A ball nut's bracket pushes a carriage through springs, so that the push stays soft. The bracket slides on two steel pins, and each needs a bush. With two in each machine, that makes 2,000 a year.

- Pin: 5 mm across (4.99), with 30 mm free between the carriage's face and the pin's 9 mm head.
- Bracket: an ear 4 mm thick with a 7.0 mm bore, midway along the pin at rest.
- Travel: 5 mm each way from the middle. The bush must then stop the bracket against carriage or head, before the springs are crushed.
- Springs round the pin on both sides of the ear, 7.4 mm inside.
- The nut must be free to follow a slightly eccentric screw, so the guide may not be tight.
- At the stop the drive can push with 180 N, of which the springs take 80 N.
- It can't be oiled after assembly.

Phosphor bronze runs on a steel pin with little lubrication and is strong enough to act as a stop. Solid bronze holds no oil of its own, so bore and pin are greased as they are put together. The bush is turned from bar.

The length does the stopping. With 30 mm free and 5 mm wanted each way, it is 30 - 2 × 5 = 20 mm. Pressed into the middle of the 4 mm ear, it stands out 8 mm on both sides.

The outside is 7.03 mm, a press fit in the 7.0 bore. It leaves nearly 0.2 mm a side inside the springs, so they don't rub.

The bore is 5.2 mm. That 0.2 mm of play lets the nut follow the screw instead of fighting the pins.

At the stop each bush takes (180 - 80) / 2 = 50 N. The 0.3 mm chamfers leave an end ring from 5.8 to 6.43 mm, some 6 mm², so the pressure is about 8 MPa.

The part in CadQuery (millimetres):

```python
"""Guide bush. Its ends stop the bracket against the carriage and the pin's head; its play lets the nut follow the screw."""

import cadquery as cq

GUIDE_D = 5
GUIDE_L = 30
GUIDE_PLAY = 0.2
BUSH_D = 7
FLOAT = 5


def tube(outside, bore, length, edge=0):
    """A sleeve, chamfered all round."""
    sleeve = cq.Workplane("XY").circle(outside / 2).circle(bore / 2).extrude(length)
    if not edge:
        return sleeve
    return sleeve.faces("<Z or >Z").edges().chamfer(edge)


bush = tube(BUSH_D + 0.03, GUIDE_D + GUIDE_PLAY, GUIDE_L - 2 * FLOAT, 0.3)

result = bush
```
